In a small positioning robot, each linear slide needs its guide rails held above the bed, so that a lead screw fits under the carriage. Taking the bed's top face and the slide's middle as datum, the rail's underside lies 24 mm up; the rail is 12 mm wide and 220 long, with nine M3 screws 25 mm apart, and must be located sideways along its whole length. The bed offers a seat 1 mm deep, 16.1 wide and 227 long, with M4 threads 37.5 and 87.5 mm to each side of the middle. One rail passes on up to 400 N downward or 250 N upward, and the robots need 180 of these parts a year.

This is a straight, stiff bar with two true faces, so I mill it from 6061 plate. It is 16 mm wide and 25 high, of which 1 mm stands in the bed's seat. A lip 2 mm high runs along one side. Rail seat and lip are cut in one set-up, which keeps them parallel.

The M4 screws fall midway between the rail's M3 holes. Their heads are sunk 6.5 mm, so the rail passes over them.

The bar needs contact only at those screws. It stands on four feet, each 15 mm long, with arches 15 mm high between them, which saves about 100 g. The 10 mm left above the arches holds the M3 threads, 7 mm deep. Over the widest gap of 60 mm, 400 N give 400 x 60 / 4 = 6,000 N mm, or 28 MPa beside a screw hole.

The part in FreeCAD (millimetres):

```python
"""Riser."""

import FreeCAD as App
import Part
from FreeCAD import Vector

PITCH = {2: 0.4, 2.5: 0.45, 3: 0.5, 4: 0.7, 5: 0.8, 6: 1, 8: 1.25}
CLEARANCE = {2: 2.4, 3: 3.4, 4: 4.5, 5: 5.5, 6: 6.6}
COUNTERBORE = {3: 6, 4: 7.5, 5: 9.5, 6: 11}
RAIL_L = 220
RAIL_W, RAIL_PITCH = 12, 25  # miniature profile rail, size 12
RISER_W, RISER_TOP, RISER_SEAT, RISER_LIP, RISER_SINK = 16, 24, 1, 2, 6.5
RISER_SCREWS, RISER_FOOT, RISER_ARCH = (-87.5, -37.5, 37.5, 87.5), 15, 15


def block(xs, ys, zs):
    """A block between two planes on each axis."""
    return Part.makeBox(xs[1] - xs[0], ys[1] - ys[0], zs[1] - zs[0], Vector(xs[0], ys[0], zs[0]))


def hole(x, d, depth):
    """Every hole enters at z = 0 and runs toward -z."""
    return Part.makeCylinder(d / 2, depth, Vector(x, 0, 0), Vector(0, 0, -1))


def tapped(x, m, depth):
    """A blind thread; its core hole runs three pitches further."""
    core, end = m - PITCH[m], -depth - 3 * PITCH[m]
    down = Vector(0, 0, -1)
    thread = hole(x, m, depth)
    drill = Part.makeCylinder(core / 2, -depth - end, Vector(x, 0, -depth), down)
    tip = Part.makeCone(core / 2, 0, 0.3 * core, Vector(x, 0, end), down)
    return thread.multiFuse([drill, tip])


def bolt_hole(x, m, depth, sink):
    return hole(x, CLEARANCE[m], depth).fuse(hole(x, COUNTERBORE[m], sink))


def both(size):
    return -size, size


def rail_screws():
    count = (RAIL_L - 10) // RAIL_PITCH + 1
    return [RAIL_PITCH * (k - (count - 1) / 2) for k in range(count)]


def make_riser():
    """Lifts a rail over the lead screw; the rail lies on z = 0, against the lip."""
    height = RISER_TOP + RISER_SEAT
    riser = block(both(RAIL_L / 2), both(RISER_W / 2), (-height, 0))
    lip = block(both(RAIL_L / 2), (RAIL_W / 2, RISER_W / 2), (0, RISER_LIP))
    riser = riser.fuse(lip).removeSplitter()
    for left, right in zip((-RAIL_L, *RISER_SCREWS), (*RISER_SCREWS, RAIL_L)):  # it stands on a foot at each screw
        arch = block((left + RISER_FOOT / 2, right - RISER_FOOT / 2), both(RISER_W), (-height, RISER_ARCH - height))
        riser = riser.cut(arch)
    for x in rail_screws():
        riser = riser.cut(tapped(x, 3, 7))
    for x in RISER_SCREWS:
        riser = riser.cut(bolt_hole(x, 4, height, RISER_SINK))
    return riser.removeSplitter()


result = make_riser()
Part.show(result)
```
